A flat-free tyre with an 8 inch bead sits on a 203 mm seat, and something must keep it from walking off sideways. One such part goes on each side of the wheel, 160 a year.

It lies flat against the hub's side cover, round a centring step 173.6 mm across and 3 mm high. Six M5 threads in the hub wait on a 191.5 mm circle, at 30 degrees and every 60 from there. On the same circle, at 0, 120 and 240 degrees, stand the round heads of the cover's own M4 screws, 7.6 mm across and 2.2 high. Those must stay tight while the tyre is changed, or mud gets into the gears.

The tyre may push sideways with 440 N. It works in mud and water, and hands hold it at every tyre change.

A flat ring is enough, so it is laser-cut from 4 mm aluminium sheet with all its holes in one pass.

Its bore of 174 mm fits over the centring step with 0.2 mm of play a side. At 230 mm outside it stands 13.5 mm above the bead seat, and that lip holds the tyre. If a quarter of the ring takes the 440 N, about 12 mm outside the screws, the bending is 5.3 N m. That quarter is 150 mm long on the screws' circle, and holes take up to 20 of it, which leaves 130 × 4 mm of metal at 15 MPa.

Six 5.5 mm holes take the M5 screws. Three 9 mm holes clear the heads of the cover's screws, so the ring comes off and the cover stays shut.

Tumbling takes the laser's sharp edges off, for the tyre's sake and the mechanic's. 5052 needs no coating in fresh water.

CAD program (OpenSCAD, mm):

```openscad
// Rim ring.

$fn = 192;

CLEAR_5 = 5.5;  // clearance hole, ISO 273
RIM_FLANGE_D = 230;
RIM_RING_T = 4;
RIM_RING_BORE = 174;
RIM_PCD = 191.5;
RIM_SCREWS = 6;
COVER_SCREWS = 3;
COVER_SCREW_ROOM = 9;
eps = 0.01;

module bolt_circle(pcd, count, start = 0) {
    for (k = [0 : count - 1])
        rotate(start + k * 360 / count)
            translate([pcd / 2, 0])
                children();
}

// A plain ring.
module annulus(bore, outside, z0, z1) {
    translate([0, 0, z0])
        difference() {
            cylinder(d = outside, h = z1 - z0);
            translate([0, 0, -eps])
                cylinder(d = bore, h = z1 - z0 + 2 * eps);
        }
}

module hole(d) {
    translate([0, 0, -eps])
        cylinder(d = d, h = RIM_RING_T + 2 * eps);
}

difference() {
    annulus(RIM_RING_BORE, RIM_FLANGE_D, 0, RIM_RING_T);
    bolt_circle(RIM_PCD, RIM_SCREWS, 30) hole(CLEAR_5);
    bolt_circle(RIM_PCD, COVER_SCREWS) hole(COVER_SCREW_ROOM);
}
```
